Two batteries hang side by side under a drone's frame plate and slide in from the front. The tray carries them. 80 a year.

Heights count down from the plate's underside; y runs aft.

- Each battery: 114 mm wide, 430 mm long, 11.75 kg, centred at x = ±59, y = 0, from 15 to 179 mm down. It stands on 6 mm runners.
- Plate: M5 threads at x = ±130, y = ±48 for the tray, and at x = 13 for a centre wall, which is riveted to the tray's floor and carries half the load.
- Guide rails on the side walls at 104 mm down; a spring plunger of 10 mm diameter in each wall at y = -60, 52 mm down.
- A socket plate between the side walls takes the push of the batteries at the rear.
- A cargo box begins 204 mm down.
- A hard landing gives an estimated shock of 20 to 50 g, after which the tray is inspected.
- The batteries need air.

A long open trough with many holes, 80 times a year, calls for laser-cut and bent sheet. 5052 bends without cracking. At 2 mm it makes floor and side walls in one piece.

The walls stand 234 mm apart inside, 1 mm clear of each battery. Their tops fold outward into two hangers, 124 mm long, for the screws. At 20 g the batteries pull with 4.6 kN, a quarter of it on each hanger. At 12 mm from wall to screw that is 1150 x 12 / 83 mm³ = 166 MPa, below the yield of about 195 MPa. From about 23 g the hangers would bend, so the inspection looks at them first.

That holds only while the centre wall keeps its half, and as drawn it doesn't. Its single hanger, also 2 mm thick and 124 mm long, carries 2300 N at 13 mm from wall to screw: 2300 x 13 / 83 = 360 MPa. It would bend from about 11 g and leave more to the tray's hangers. Before the tray is made, the centre wall must get an aluminium bar of 124 x 18 x 4 mm under its hanger, centred on the screws, which become 12 mm long instead of 8. The bar cuts the lever to 4 mm and the stress to 2300 x 4 / 83 = 111 MPa.

The walls are full height only near the hangers and slope down toward the front. The floor's front edge is turned down, which stiffens it and gives the batteries a smooth lip to slide over. Large rounded windows in floor and walls save mass and let air reach the batteries.

CAD program (FreeCAD, mm):

```python
"""Battery tray. z counts up from the ground; the plate's underside lies at FLOOR_Z."""

import math
import FreeCAD as App
import Part
from FreeCAD import Vector

CLEAR = {3: 3.4, 4: 4.5, 5: 5.5, 6: 6.6}
FLOOR_Z = 742
PACK_X = 59
RAIL_Z = 638
RAIL_HOLES = (-130, -15, 100)
RUNNER_XS = (27, 103, -27, -103)
RUNNER_HOLES = (-170, 0, 170)
TRAY_T, TRAY_X, TRAY_Z, TRAY_Y0, TRAY_Y1, HANGER_Y = 2, 117, 557, -218, 245, 62
TRAY_SCREWS = [(x, y) for x in (130, 13, -130) for y in (48, -48)]
DIVIDER_RIVETS = [(-12, y) for y in (-120, 0, 120)]
SOCKET_Z = 675
BACK_RIVETS = [(236, SOCKET_Z + z) for z in (-22, 22)]
PLUNGER_AT = (-60, 690)
PLUNGER_D = 10
PLUNGER_HOLES = 30
X, Y, Z = Vector(1, 0, 0), Vector(0, 1, 0), Vector(0, 0, 1)


def bore(spot, way, d, depth):
    """A drill that enters at spot, on a face that looks that way."""
    return Part.makeCylinder(d / 2, depth, spot, way * -1)


def window(size, centre, radius, along):
    """A block about its centre, with the edges along one axis rounded."""
    block = Part.makeBox(size.x, size.y, size.z, centre - size * 0.5)
    return block.makeFillet(radius, [e for e in block.Edges if e.Curve.Direction.cross(along).Length < 1e-6])


def flange(start, end, out, up, t, height):
    """A bend of inner radius t and its leg, from the line start to end on the inner face of a sheet."""
    def at(a, b):
        return start + out * a + up * b

    k = math.sqrt(0.5)
    leg = Part.Wire([
        Part.Arc(at(0, -t), at(2 * t * k, t - 2 * t * k), at(2 * t, t)).toShape(),
        Part.LineSegment(at(2 * t, t), at(2 * t, height)).toShape(),
        Part.LineSegment(at(2 * t, height), at(t, height)).toShape(),
        Part.LineSegment(at(t, height), at(t, t)).toShape(),
        Part.Arc(at(t, t), at(t * k, t - t * k), at(0, 0)).toShape(),
        Part.LineSegment(at(0, 0), at(0, -t)).toShape(),
    ])
    return Part.Face(leg).extrude(end - start)


PLUNGER_STUDS = [(PLUNGER_AT[0] + s * PLUNGER_HOLES / 2, PLUNGER_AT[1]) for s in (1, -1)]

t, wall_y, hanger_z = TRAY_T, -205, FLOOR_Z - 2 * TRAY_T
points = [(wall_y, TRAY_Z - t), (TRAY_Y1, TRAY_Z - t), (TRAY_Y1, 715), (HANGER_Y, 730), (HANGER_Y, FLOOR_Z), (-HANGER_Y, FLOOR_Z), (-HANGER_Y, 730), (wall_y, 650)]
side = Part.Face(Part.makePolygon([Vector(-200, y, z) for y, z in points + points[:1]])).extrude(X * 400)
corners = [Vector(0, *points[k]) for k in (2, 3, 6, 7)]
side = side.makeFillet(6, [e for e in side.Edges if any((e.CenterOfMass - c).Length < 1e-4 for c in corners)])

walls = []
for s in (1, -1):
    wall = flange(Vector(s * (TRAY_X - t), wall_y, TRAY_Z), Vector(s * (TRAY_X - t), TRAY_Y1, TRAY_Z), X * s, Z, t, hanger_z - TRAY_Z)
    hanger = flange(Vector(s * (TRAY_X + t), -HANGER_Y, hanger_z), Vector(s * (TRAY_X + t), HANGER_Y, hanger_z), Z, X * s, t, 19)
    walls.append(wall.fuse(hanger).common(side))
floor = Part.makeBox(2 * (TRAY_X - t), TRAY_Y1 - TRAY_Y0, t, Vector(t - TRAY_X, TRAY_Y0, TRAY_Z - t))
lip = flange(Vector(t - TRAY_X, TRAY_Y0, TRAY_Z - t), Vector(TRAY_X - t, TRAY_Y0, TRAY_Z - t), Y * -1, Z * -1, t, 11)
tray = floor.multiFuse(walls + [lip]).removeSplitter()

cuts = [window(Vector(64, 160, t), Vector(x, y, TRAY_Z - t / 2), 12, Z) for x in (-PACK_X - 5, PACK_X + 5) for y in (-100, 100)]
cuts += [bore(Vector(x, y, TRAY_Z), Z, 12, t) for x, y in TRAY_SCREWS if abs(x) < TRAY_X]
cuts += [window(Vector(2 * (TRAY_X + t), 100, 44), Vector(0, y, 598), 12, X) for y in (-115, 15, 145)]
cuts.append(window(Vector(2 * (TRAY_X + t), 160, 48), Vector(0, 70, 684), 12, X))
for s in (1, -1):
    for d, spots in ((CLEAR[3], [(s * y, RAIL_Z) for y in RAIL_HOLES]), (4.1, BACK_RIVETS), (PLUNGER_D + 0.5, [PLUNGER_AT]), (4, PLUNGER_STUDS)):
        cuts += [bore(Vector(s * (TRAY_X + t), y, z), X * s, d, t) for y, z in spots]
cuts += [bore(Vector(x, y, FLOOR_Z), Z, 6, t) for x, y in TRAY_SCREWS if abs(x) > TRAY_X]
cuts += [bore(Vector(x, y, TRAY_Z), Z, 4.1, t) for x, y in DIVIDER_RIVETS]
cuts += [bore(Vector(x, y, TRAY_Z), Z, CLEAR[3], t) for x in RUNNER_XS for y in RUNNER_HOLES]

result = tray.cut(cuts).removeSplitter()
Part.show(result)
```
